- Holds a swinging chisel guard on the nose of a mortising machine.
- Datum: chisel axis x = y = 0; z = 0 at the collar's underside, user at +x.
- Nose: turned iron, 40 mm diameter. The collar must grip it at any height and angle, and come free to be reset.
- Guard carrier: a U of 42 mm outside radius, with straight arms back to x −35, that closes against z = 0 from below. It hinges on an M4 screw along y at x 52, z −6; the inner faces of its two lugs are at y ±7.7 at the top and, with their draft, ±7.8 beside the screw.
- Two small tension springs, 0.6 mm wire, hook on near x 42, y ±22, at the collar's top.
- Load: the light guard, its springs and knocks from the hand.
- Wood dust; a warning colour is wanted. 3,000 a year.

The loads are small and the shape is busy, so I mould the collar in red ABS. It is 13 mm high and 85 mm across, enough to cover the carrier's rim round the front. The U's straight arms run out from under it, and behind about x −16 they are uncovered. From below it is hollowed into pockets between ribs, under a 2.5 mm top, which keeps the walls nearly even.

A slit with two 4 mm ears lets one M4 cross-screw draw the collar shut on the nose. Slackened, the collar slides and turns. The bore is moulded small with draft, then cut to 40.05 mm, because a tapered bore would grip at one edge only.

Two hinge lugs reach below the underside. With their draft, the outer faces stand at about y ±7.1 beside the hinge screw. That leaves roughly 0.7 mm to the carrier on each side. The hinge and ear holes are drilled afterwards, so the mould needs no side cores for them. Two eyes with 2 mm holes take the spring hooks.

The model, in CadQuery:

```python
"""Guard collar."""

import math

import cadquery as cq

FINE_DRAFT = 1
SKIN = 2.5
PLAY = 0.05  # added to the nose's diameter for the bore
NOSE_D = 40
GUARD_R = 42
COLLAR_H = 13
EAR_X, EAR_SCREW_X, EAR_SLIT, EAR_T, COLLAR_SEAT = -61, -54, 3, 4, NOSE_D + PLAY
HINGE_X = 52
HINGE_Z = -6
LUG_Y = 4
LUG_T = 3.4
HOOK_UP = (42, -22, COLLAR_H - SKIN)
HOOK_D = 2


def prism(points, half):
    return cq.Workplane("XZ").polyline(points).close().extrude(half, both=True)


def collar_blank():
    """The collar before its hinge lugs get their side outline, and before pockets, slit and holes are cut."""
    top = (0, 0, COLLAR_H)
    body = cq.Workplane("XY", origin=top).circle(GUARD_R + 0.5).extrude(-COLLAR_H, taper=FINE_DRAFT)
    ears = (
        cq.Workplane("XY", origin=top)
        .moveTo(EAR_X / 2, 0)
        .rect(-EAR_X, EAR_SLIT + 2 * EAR_T)
        .extrude(-COLLAR_H, taper=FINE_DRAFT)
    )
    # finger ribs
    ribs = (
        cq.Workplane("XY", origin=top)
        .polarArray(GUARD_R - 1.5, -78, 15, 2)
        .circle(3.5)
        .extrude(-COLLAR_H, taper=FINE_DRAFT)
    )
    lug_x0, lug_x1 = GUARD_R - 2, HINGE_X + 5
    lugs = (
        cq.Workplane("XY", origin=top)
        .pushPoints([((lug_x0 + lug_x1) / 2, side * (LUG_Y + LUG_T / 2)) for side in (-1, 1)])
        .rect(lug_x1 - lug_x0, LUG_T)
        .extrude(HINGE_Z - 5 - COLLAR_H, taper=FINE_DRAFT)
    )
    hooks = (
        cq.Workplane("XY", origin=top)
        .moveTo(HOOK_UP[0] - 2.5, HOOK_UP[1] + 1.3)
        .slot2D(2 * math.hypot(2.5, 1.3) + 6, 6, math.degrees(math.atan2(-1.3, 2.5)))
        .extrude(-SKIN, taper=FINE_DRAFT)
        .mirror("XZ", union=True)
    )
    return body.union(ears).union(ribs).union(lugs).union(hooks)


def collar_slope():
    return prism([(GUARD_R + 3, COLLAR_H), (HINGE_X + 6, 1), (HINGE_X + 6, COLLAR_H)], LUG_Y + LUG_T + 1)


def collar_moulding():
    foot = HINGE_Z - 5
    lug_back = prism(
        [
            (GUARD_R - 3, 0),
            (GUARD_R + 2, 0),
            (HINGE_X - 4.5, HINGE_Z - 2),
            (HINGE_X - 2, foot),
            (GUARD_R - 3, foot),
        ],
        10,
    )
    lug_front = prism([(HINGE_X + 2, foot), (HINGE_X + 5, HINGE_Z - 2), (HINGE_X + 5, foot)], 10)

    # pockets between ribs
    pocket_outline = (
        cq.Sketch()
        .circle(GUARD_R - SKIN)
        .circle(NOSE_D / 2 + SKIN + 0.5, mode="s")
        .push([(-GUARD_R / 2, 0)])
        .rect(GUARD_R, EAR_SLIT + 2 * SKIN, mode="s")
        .reset()
        .push([(GUARD_R / 2, 0)])
        .rect(GUARD_R, 1.6, mode="s")
        .reset()
        .rect(1.6, 2 * GUARD_R, mode="s")
    )
    pockets = cq.Workplane("XY").placeSketch(pocket_outline).extrude(COLLAR_H - SKIN, taper=FINE_DRAFT)

    slit = (
        cq.Workplane("XY")
        .moveTo((EAR_X - 2) / 2, 0)
        .rect(2 - EAR_X, EAR_SLIT + 0.4)
        .extrude(COLLAR_H, taper=FINE_DRAFT)
    )
    eyes = (
        cq.Workplane("XY", origin=(0, 0, HOOK_UP[2]))
        .pushPoints([(HOOK_UP[0], HOOK_UP[1]), (HOOK_UP[0], -HOOK_UP[1])])
        .circle(HOOK_D / 2)
        .extrude(SKIN)
    )
    return (
        collar_blank()
        .cut(collar_slope())
        .cut(lug_back)
        .cut(lug_front)
        .cut(pockets)
        .cut(slit)
        .cut(eyes)
    )


seat = cq.Workplane("XY").circle(COLLAR_SEAT / 2).extrude(COLLAR_H)
cross_bores = (
    cq.Workplane("XZ")
    .pushPoints([(EAR_SCREW_X, COLLAR_H / 2), (HINGE_X, HINGE_Z)])
    .circle(4.2 / 2)
    .extrude(10, both=True)
)

result = collar_moulding().cut(seat).cut(cross_bores)
```
